Two 6 mm aluminium plates of a gear frame must stand parallel, 34 mm apart, and line up well enough for a shaft that runs in both. Four of these parts hold them.

- Each plate has a seat 7 mm across and 1.5 mm deep in its inner face, with an 0.4 mm lead-in at the mouth.
- Behind each seat is a hole countersunk from outside for an M4 × 12 flat-head screw.
- Each screw clamps with up to 2 kN.
- A gear's tips pass 5.9 mm from the axis of the nearest part.
- Dry, inside a case, -40 to +70 °C.
- 1,600 a year.

The part does two jobs: its shoulders set the 34 mm gap, and its ends locate the plates sideways. A turned bar in 6061 does both in one piece and expands with the aluminium plates.

The body is 10 mm across, which leaves 0.9 mm to the passing gear. Each end has a spigot of 6.96 mm, 1.2 mm long. That is shorter than the 1.5 mm seat, so the shoulder always lands first.

The shoulder is the most heavily loaded face. Between the seat's 7.8 mm mouth and the chamfer at 9.4 mm lie 21.6 mm², so 2 kN presses with 93 MPa, well under the alloy's yield.

An M4 × 12 screw enters about 7 mm past the spigot's end. The blind threads are 10 mm deep, so it cannot bottom.

The model, in CadQuery:

```python
"""Spacer."""

from math import radians, tan
import cadquery as cq

EDGE = 0.3
RUNNING = 0.04
TAP_DRILL = {3: 2.5, 4: 3.3, 6.35: 5.5}
SPACER_BLIND = (10, 12.5)
POST_D = 10
SPIGOT_D = 7
SPIGOT_L = 1.2
SPACER_L = 34


def sink(d, depth, mouth, drilled):
    """Hole of diameter d up from z = 0, with a 90 degree lead-in that opens to mouth. drilled: depth of the tap drill under a blind thread."""
    lead = (mouth - d) / 2
    core = TAP_DRILL[d] / 2
    wall = [(d / 2 + lead, 0), (d / 2, lead), (d / 2, depth)]
    floor = [(core, depth), (core, drilled), (0, drilled + core * tan(radians(31)))]
    return (
        cq.Workplane("XZ")
        .polyline([(0, 0), *wall, *floor])
        .close()
        .revolve(360, (0, 0), (0, 1))
    )


length = SPACER_L + 2 * SPIGOT_L

post = (
    cq.Workplane("XY", origin=(0, 0, SPIGOT_L))
    .circle(POST_D / 2)
    .extrude(SPACER_L)
    .edges("<Z or >Z")
    .chamfer(EDGE)
)
spigots = (
    cq.Workplane("XY")
    .circle((SPIGOT_D - RUNNING) / 2)
    .extrude(length)
    .edges("<Z or >Z")
    .chamfer(EDGE)
)
thread = sink(4, SPACER_BLIND[0], 4 + 2 * EDGE, drilled=SPACER_BLIND[1])

spacer = (
    post.union(spigots)
    .cut(thread)
    .cut(thread.mirror("XY", (0, 0, length / 2)))
)

result = spacer
```
